A ring-shaped pocket in a robot's cast wrist holds cable loops that roll while the wrist turns 160° each way. The cast surface would wear them through, so the pocket needs a lining.

All distances are from the pocket's floor, on the roll axis.

- Pocket radius 35 mm, opening to 39 mm from a height of 34.5 mm. A central stalk has a radius of 21 mm.
- M3 threads in the floor, 29 mm to the left and right.
- At the top the floor has an opening 32 mm wide, from 23 to 34 mm off the axis. Plugs of 11 x 8 mm must pass it during assembly.
- A fixed guard faces the pocket. Its rim, 38.2 mm in outer radius, ends at 41 mm.
- The cables are up to 3.5 mm thick and roll at a radius of 30.7 mm.
- Grease is present for life.
- One in each of 2,000 arms a year.

The cables run within 2.6 mm of the pocket's wall, so the lining has to be thin: 1.6 mm in the wall, which leaves the cables just free. PA6 moulds at that thickness and runs well in grease.

The cup's wall has an outer radius of 34.6 mm up to a height of 35 mm, 0.4 mm inside the pocket. Then it flares to 38.2 mm at 40 mm, where the pocket widens. There it matches the rim of the fixed guard and stops 1 mm short of it, so a rolling cable finds no step to catch on.

The floor is 2.5 mm thick, enough to sink two countersunk M3 heads. Its central hole clears the stalk by 0.6 mm.

At the top, floor and wall are cut away over the full 32 mm width of the cast opening, and the wall up to 16 mm high. Any lip left there would narrow the way for the plugs.

The model, in FreeCAD:

```python
"""Wrist liner."""

import FreeCAD as App
import Part
from FreeCAD import Vector
import math

FORE_L = 302
DRAFT = 1
CLEAR = {2.5: 2.9, 3: 3.4, 4: 4.5, 5: 5.5, 6: 6.6, 8: 9}
SUNK_HEAD = (6.72, 1.86)      # ISO 10642 M3
GUARD_R = 38.2
GUARD_WALL = 1.6
GUARD_END = 143
BULKHEAD_X = -118
STALK_R = 21
POCKET_R = 35
CABLE_WAY = (32, 23)
WRIST_LINER_FLOOR, WRIST_LINER_SCREW_R, WRIST_LINER_WINDOW = 2.5, 29, 16


def revolved(profile):
    """A solid of revolution about z from (r, z) points."""
    points = [Vector(r, 0, z) for r, z in profile]
    face = Part.Face(Part.makePolygon(points + points[:1]))
    return face.revolve(Vector(0, 0, 0), Vector(0, 0, 1), 360)


def lean(depth):
    return abs(depth) * math.tan(math.radians(DRAFT))


def prism(outline, y0, y1):
    """An x-z outline drawn out along y."""
    points = [Vector(x, y0, z) for x, z in outline]
    return Part.Face(Part.makePolygon(points + points[:1])).extrude(Vector(0, y1 - y0, 0))


def countersink(grip):
    """Room for an M3 countersunk screw; z = 0 is the face, and the head lies 0.1 under it."""
    r, hole = SUNK_HEAD[0] / 2, CLEAR[3] / 2
    return revolved([(0, -grip), (hole, -grip), (hole, hole - r - 0.1), (r + 0.1, 0), (r + 0.1, 0.5), (0, 0.5)])


WRIST_LINER_H = FORE_L + BULKHEAD_X - GUARD_END - 1


def make_wrist_liner():
    """A greased cup in which the cable loops roll; z = 0 lies on the pocket's floor, and +y is the top, where the cables leave.

    There its floor and wall leave the whole of the cast opening free, for the cables' plugs.
    """
    w, floor, h, half = GUARD_WALL, WRIST_LINER_FLOOR, WRIST_LINER_H, CABLE_WAY[0] / 2
    mouth, r, hole = h - 5, POCKET_R - 0.4, STALK_R + 0.6
    outside = revolved([(0, 0), (r - lean(mouth) / 2, 0), (r, mouth), (GUARD_R, h), (0, h)])
    room = revolved([(0, 0), (hole, 0), (hole, floor), (r - lean(mouth) / 2 - w, floor), (r - w, mouth + 0.4), (GUARD_R - 1.2 * w, h), (0, h)])
    window = prism([(-half - 0.5, 0), (half + 0.5, 0), (half, WRIST_LINER_WINDOW), (-half, WRIST_LINER_WINDOW)], CABLE_WAY[1], 2 * r)
    liner = outside.cut(room)
    for x in (WRIST_LINER_SCREW_R, -WRIST_LINER_SCREW_R):
        liner = liner.cut(countersink(floor).translated(Vector(x, 0, floor)))
    return liner.cut(window).removeSplitter()


result = make_wrist_liner()
Part.show(result)
```
